On an underwater robot a diver stops the motors by turning a paddle through 70 degrees, and this block carries the paddle and what works with it. It fixes to the front face of a 25.4 mm square crossbar, whose slot for M6 nuts runs 12.7 mm above its underside. The paddle turns below the block, on a shoulder screw with 11 mm of M6 thread, 12 mm from the crossbar's face. Around that pivot sit a 5 mm stop pin, 11 mm straight out from the crossbar, and an M8 × 16 ball plunger, 14 mm away and 15 degrees back toward the crossbar; its depth must be adjustable from above. A magnet in the paddle, 18 mm from the pivot on the side away from the plunger, must work a 6 × 19 mm sealed reed switch through the block. A diver may push with 50 N at 40 mm. Pool water; one a year.

The magnet has to act through the block, which rules out magnetic steel. Aluminium 6061-T6 lets the field pass and holds threads. Every feature is a straight hole, so a length sawn from bar, then drilled and tapped, is enough.

The block is 62 mm long, 28 mm deep and 25 mm high, level with the crossbar. Two 6.6 mm holes at the slot's height take long M6 screws, 9 and 31 mm from the pivot. Between them, a 6.1 mm bore for the reed switch runs only 5.5 mm above the underside, close to the magnet.

A full push gives 50 × 40 / 11 = 182 N on the stop pin. It is bonded 8 mm deep, which makes about 5 MPa of mean bearing pressure. The plunger's M8 thread goes right through, so that a screwdriver reaches its slot from above. Tumbling and anodising finish the block.

The part in build123d (millimetres):

```python
"""Switch body, drawn upside down: z runs down from its underside, y out from the crossbar's face, and x from the pivot toward the plunger."""

import math
from build123d import *

BAR = 25.4  # 10-series slotted bar
HALF = BAR / 2
CLEAR = {3: 3.4, 4: 4.5, 5: 5.5, 6: 6.6, 8: 9}  # clearance holes
DOWEL_HOLE = 5.1
DOWEL_SUNK = 8
SWITCH_BODY, SWITCH_FROM = (62, 28, 25), -40
SWITCH_SCREWS = (-9, -31)
PIVOT_Y = 12
PIVOT_M = 6
PIVOT_THREAD = 11
PLUNGER_M = 8
DETENT_R = 14
DETENT_ANGLE = -15
REED_D = 6
REED_X = -18
REED_DOWN = 5.5
PADDLE_SWING = 70
STOP_AT = 11  # a dowel in a slot of the paddle


def discs(places, d, plane):
    with BuildSketch(plane) as sketch:
        with Locations(*places):
            Circle(d / 2)
    return sketch.sketch


STOP_PLACE = (0, PIVOT_Y + STOP_AT)
DIMPLES = [(DETENT_R * math.cos(a), DETENT_R * math.sin(a)) for a in (math.radians(DETENT_ANGLE - turn) for turn in (0, PADDLE_SWING))]
PLUNGER_PLACE = (DIMPLES[0][0], PIVOT_Y + DIMPLES[0][1])

long, deep, high = SWITCH_BODY
with BuildPart() as body:
    with Locations((SWITCH_FROM, 0, 0)):
        Box(long, deep, high, align=(Align.MIN, Align.MIN, Align.MAX))
    extrude(discs([(x, -HALF) for x in SWITCH_SCREWS], CLEAR[6], Plane.XZ), -deep, mode=Mode.SUBTRACT)
    extrude(discs([(REED_X, -REED_DOWN)], REED_D + 0.1, Plane.XZ), -deep, mode=Mode.SUBTRACT)
    extrude(discs([(0, PIVOT_Y)], PIVOT_M, Plane.XY), -PIVOT_THREAD - 2, mode=Mode.SUBTRACT)
    extrude(discs([STOP_PLACE], DOWEL_HOLE, Plane.XY), -DOWEL_SUNK, mode=Mode.SUBTRACT)
    extrude(discs([PLUNGER_PLACE], PLUNGER_M, Plane.XY), -high, mode=Mode.SUBTRACT)

result = body.part
```
